This part is the turning face of a robot joint and carries the next joint. Measure from its front face. The next joint has a recess 111 mm across and 6 mm deep. In it stand ten M5 hexagon screws with 9 mm washers, on a 98 mm circle every 30° except at 0° and 180°. The flange must go on and off with these screws only one turn loose. Head and washer are 4.5 mm high, and a fixed ring with an 80 mm bore begins 13 mm behind the face. At 0° a radial M3 screw, 3.25 mm behind the face, sets the angle.

Behind sits a bearing inner ring, bore 60 mm, front at 16 mm, shoulder up to 71 mm. A steel hub starts at 17.8 mm, with eight M6 threads on 48 mm, 17° either side of each quarter. A 16 mm wire tube passes through; its collar is 33 x 6 mm, with four M3 screws on 25 mm. Peak torque 207 N m, turning or tilting. 1,500 a year.

The screws stay in the next joint, so the flange needs ten keyholes: 10 mm eyes that pass the washers, and 5.5 mm slots reached by an 11° twist. Its thickness follows from the room behind. 13 mm less 4.5 mm of head and one loose turn of 0.8 mm leaves 7.7 mm, so it is 7.5 mm thick.

A 71 mm shoulder presses on the bearing's inner ring, and a 59.96 mm pilot enters it by 1.5 mm. The pilot stops 0.3 mm short of the hub, so the M6 screws clamp the ring and not the hub. At 8.4 kN each they pass 67 kN × 0.15 × 32.8 mm = 330 N m by friction, above the 207 N m peak. Their heads are sunk 8 mm, clear of the mounting face.

It is turned from 7075-T6, because only 1.45 mm of metal stands outside each eye and the slots carry the screws' clamping. The keyholes are milled, and the part is anodised black.

CAD program (CadQuery, mm):

```python
"""Large output flange. Its front face lies at z = -80.5, and +Z runs back into the joint."""

import math
import cadquery as cq

SHOULDER_OFFSET = 140.5
PITCH = {2: 0.4, 2.5: 0.45, 3: 0.5, 4: 0.7, 5: 0.8, 6: 1, 8: 1.25}  # ISO 261
CLEARANCE = {2: 2.4, 2.5: 2.9, 3: 3.4, 4: 4.5, 5: 5.5, 6: 6.6, 8: 9}  # ISO 273, medium
CAP_HEAD = {2: 3.8, 2.5: 4.5, 3: 5.5, 4: 7, 5: 8.5, 6: 10}  # ISO 4762
LEAD = 0.5  # lead-in chamfers
EDGE = 0.3  # broken edges
SLIP = 0.04  # play of a pilot, taken off the shaft
COUPLING_PLAY = 0.1  # of a flange that is twisted home in its recess
FACE_GROOVE = (1.5, 0.3)  # width and depth, in the output flanges
INDEX_NOTCH = (5, 2, 7)  # width, depth and length, in their face opposite the locating screw
RING_PILOT = 1.5
COUPLING_ANGLES = [a for a in range(0, 360, 30) if a % 180]
TWIST = 11  # from a keyhole's eye to the end of its slot

# housing
nose_z = -63
port_x = 66
# side port
recess_d = 111
recess = 6
floor_x = port_x - recess
# keyhole coupling
face_z = floor_x - SHOULDER_OFFSET
coupling_pcd = 98
coupling_screw = (5, 16)
flange_t = 7.5  # a narrow loose ring rests against the fixed ring behind the flange; it slides forward over flange and washers, and leaves the whole gap between flange and fixed ring to the spanner
face_groove_d = 72
eye_d = 10
locating_screw = (3, 6)
locating_h = recess - CAP_HEAD[locating_screw[0]] / 2
# output bearing
bearing_bore = 60
bearing_z = nose_z - RING_PILOT
nip = 0.3  # between flange and hub: they clamp even an inner ring that is 0.12 narrow
inner_shoulder_d = 71
# tightened to 11 N m, these screws clamp the inner ring with 67 to 100 kN, and pass 330 N m at least
flange_pcd, flange_screw = 48, (6, 20)
flange_angles = [a + side * 17 for a in range(0, 360, 90) for side in (-1, 1)]
flange_sunk = 8
hub_z = bearing_z + RING_PILOT + nip
# wire tube
tube_d = 16
tube_flange_d, tube_flange_t, tube_pcd = 33, 6, 25
tube_screw = (3, 8)


def polar(r, angle):
    return r * math.cos(math.radians(angle)), r * math.sin(math.radians(angle))


def circle_of(pcd, angles):
    return [polar(pcd / 2, a) for a in angles]


def top(z):
    return cq.Workplane("XY", origin=(0, 0, z))


def bottom(z):
    return cq.Workplane(cq.Plane((0, 0, z), (1, 0, 0), (0, 0, -1)))


def side(x, z=0):
    return cq.Workplane("YZ", origin=(x, 0, z))


def output_flange_section():
    """Half section as (radius, z), with its chamfers."""
    back, seat, end = face_z + flange_t, face_z + tube_flange_t, hub_z - nip
    rim_r = (recess_d - COUPLING_PLAY) / 2
    shoulder_r = inner_shoulder_d / 2
    pilot_r = (bearing_bore - SLIP) / 2
    bore_r = (tube_d + 0.6) / 2
    seat_r = tube_flange_d / 2
    return [
        (seat_r, face_z + EDGE), (seat_r + EDGE, face_z),
        (rim_r - LEAD, face_z), (rim_r, face_z + LEAD),
        (rim_r, back),
        (shoulder_r + 1, back), (shoulder_r, back + 1),
        (shoulder_r, bearing_z - EDGE), (shoulder_r - EDGE, bearing_z),
        (pilot_r, bearing_z),
        (pilot_r, end - EDGE), (pilot_r - EDGE, end),
        (bore_r, end),
        (bore_r, seat + EDGE), (bore_r + EDGE, seat),
        (seat_r, seat),
    ]


def keyhole():
    """The keyhole at angle 0: a slot along the pitch circle, with the eye at its far end."""
    r, half = coupling_pcd / 2, CLEARANCE[coupling_screw[0]] / 2
    slot = (
        top(face_z)
        .moveTo(r - half, 0)
        .threePointArc(polar(r - half, TWIST / 2), polar(r - half, TWIST))
        .lineTo(*polar(r + half, TWIST))
        .threePointArc(polar(r + half, TWIST / 2), (r + half, 0))
        .threePointArc((r, -half), (r - half, 0))
        .close()
        .extrude(flange_t)
    )
    eye = top(face_z).center(*polar(r, TWIST)).circle(eye_d / 2).extrude(flange_t)
    return slot.union(eye)


flange = (
    cq.Workplane("XZ")
    .polyline(output_flange_section())
    .close()
    .revolve(360, (0, 0, 0), (0, 1, 0))
)

width, depth = FACE_GROOVE
flange = flange.cut(
    top(face_z)
    .circle((face_groove_d + width) / 2)
    .circle((face_groove_d - width) / 2)
    .extrude(depth)
)

key = keyhole()
for a in COUPLING_ANGLES:
    flange = flange.cut(key.rotate((0, 0, 0), (0, 0, 1), a))

# index notch, open to the rim
width, depth, length = INDEX_NOTCH
reach = recess_d / 2
notch_r = recess_d / 2 - length + width / 2  # radius of the round end's centre
flange = flange.cut(
    top(face_z)
    .center(-(notch_r + reach / 2), 0)
    .slot2D(reach + width, width)
    .extrude(depth)
)

# hub screw holes
d = flange_screw[0]
flange = (
    flange.copyWorkplane(bottom(face_z))
    .pushPoints(circle_of(flange_pcd, flange_angles))
    .cboreHole(CLEARANCE[d], CAP_HEAD[d] + 0.5, flange_sunk)
)

# blind threads: the tap drill goes three pitches further
tube_spots = circle_of(tube_pcd, [45, 135, 225, 315])
for face, spots, d, depth in (
    (bottom(face_z + tube_flange_t), tube_spots, tube_screw[0], tube_screw[1] - 1.5),  # wire tube threads
    (side(recess_d / 2, face_z + locating_h), [(0, 0)], locating_screw[0], locating_screw[1] + 1),  # locating thread
):
    flange = flange.copyWorkplane(face).pushPoints(spots).hole(d, depth)
    flange = flange.copyWorkplane(face).pushPoints(spots).hole(d - PITCH[d], depth + 3 * PITCH[d])

result = flange
```
